We need the right-hand tyre for a small indoor cat toy car, 200,000 a year. Heights are in mm from the wheel's inner face, outward; the car's flank lies 0.95 inside that face.

The tyre covers a domed hub. The hub's surface runs from radius 15.6 at height 1.5 to radius 7 at 9.3. Its rim is 1.4 thick at the inner edge, with six notches there, 2.4 wide and 1.8 deep. A centre cap 14 across stands in the middle, its edge reaching 11.4.

The axle is 18 above the floor. The tyre drives on wood, tile and carpet at 0.78 m/s with up to 11 mN·m. With a cat on the car it carries 15 N. It must go on without glue and stay on when clawed.

Grip on smooth floors and a fit without glue both point to silicone, here 55 Shore A, compression moulded. The mould's core comes out by stretching the tyre.

The tread's radius is 18 mm, to suit the axle's height, which leaves about 2.4 mm of rubber over the hub's rim. A bead 27.2 mm inside hooks 2 mm under the rim. Fitting it stretches the bead to 31.2 mm, or 15%. At the centre a lip of 13.6 mm closes on the 14 mm cap, 3% stretched, so a claw finds no loose edge.

Six keys fill the rim's notches and carry the torque: 11 mN·m at a radius of 15 mm is only 0.7 N between them. Twenty-four swept flutes, up to about 0.4 mm deep, run over the dome, and their sweep makes the tyre handed.

The model, in build123d:

```python
"""Right tyre."""

from functools import cache
from build123d import *

gap = 0.1  # from the dome's end down to the lip's edge, which is level with the cap's edge
axle_z = 18
tread = [(axle_z, 1.9), (17.5, 5), (16, 7.3), (13.5, 9.3), (10.5, 10.6), (7, 11.5)]
seat = [(15.6, 1.5), (15.1, 4.4), (13.9, 6.1), (12.1, 7.5), (9.8, 8.5), (7, 9.3)]
flute_count, flute_r, flute_sweep = 24, 2.6, 26
flute_depths = (-0.12, 0.27, 0.42, 0.4, 0.27, 0.13, -0.05)  # from the tread to the cap
bead_d, lip_d, key_count, key_w, key_h = 27.2, 13.6, 6, 2.4, 1.8


def flute():
    """The cutter of one swept flute, which runs out at the cap and at the tread."""
    dome = Edge.make_spline([Vector(r, 0, z) for r, z in tread], [Vector(0, 0, 1), Vector(-1, 0, 0.2)])
    shares, path = [k / (len(flute_depths) - 1) for k in range(len(flute_depths))], []
    for share, depth in zip(shares, flute_depths):
        along = 0.14 + 0.85 * share
        way = dome % along
        centre = dome @ along + Vector(way.Z, 0, -way.X) * (flute_r - depth)
        path.append(centre.rotate(Axis.Z, -flute_sweep * (1 - share) ** 1.2))
    spine = Edge.make_spline(path)
    return Solid.make_loft([Wire.make_circle(flute_r, Plane(spine @ share, x_dir=Vector(0, 1, 0).cross(spine % share), z_dir=spine % share))
                            for share in shares])


@cache
def make_right_tyre():
    """A domed shell with a bead that is stretched over the hub's rim, and a lip 3% under the cap's size; z points outward."""
    rim_r, rim_z = seat[0]
    with BuildPart() as shell:
        with BuildSketch(Plane.XZ):
            with BuildLine():
                Spline(tread, tangents=[(0, 1), (-1, 0.2)])
                Polyline(tread[-1], (lip_d / 2, tread[-1][1] - gap), (lip_d / 2, seat[-1][1]), seat[-1])
                Spline(seat)
                Polyline(seat[0], (bead_d / 2, rim_z), (bead_d / 2, 0), (axle_z - tread[0][1], 0))
                RadiusArc((axle_z - tread[0][1], 0), tread[0], -tread[0][1])
            make_face()
        revolve(axis=Axis.Z)
        cutter = flute()
        with PolarLocations(0, flute_count, 360 / flute_count / 4):
            add(cutter, mode=Mode.SUBTRACT)
        # Keys that sit in the notches of the hub's rim
        with BuildSketch(Plane.XY.offset(rim_z)), PolarLocations(rim_r - 0.6, key_count, 180 / key_count):
            Rectangle(2, key_w)
        extrude(amount=key_h)
    return shell.part


result = make_right_tyre()
```
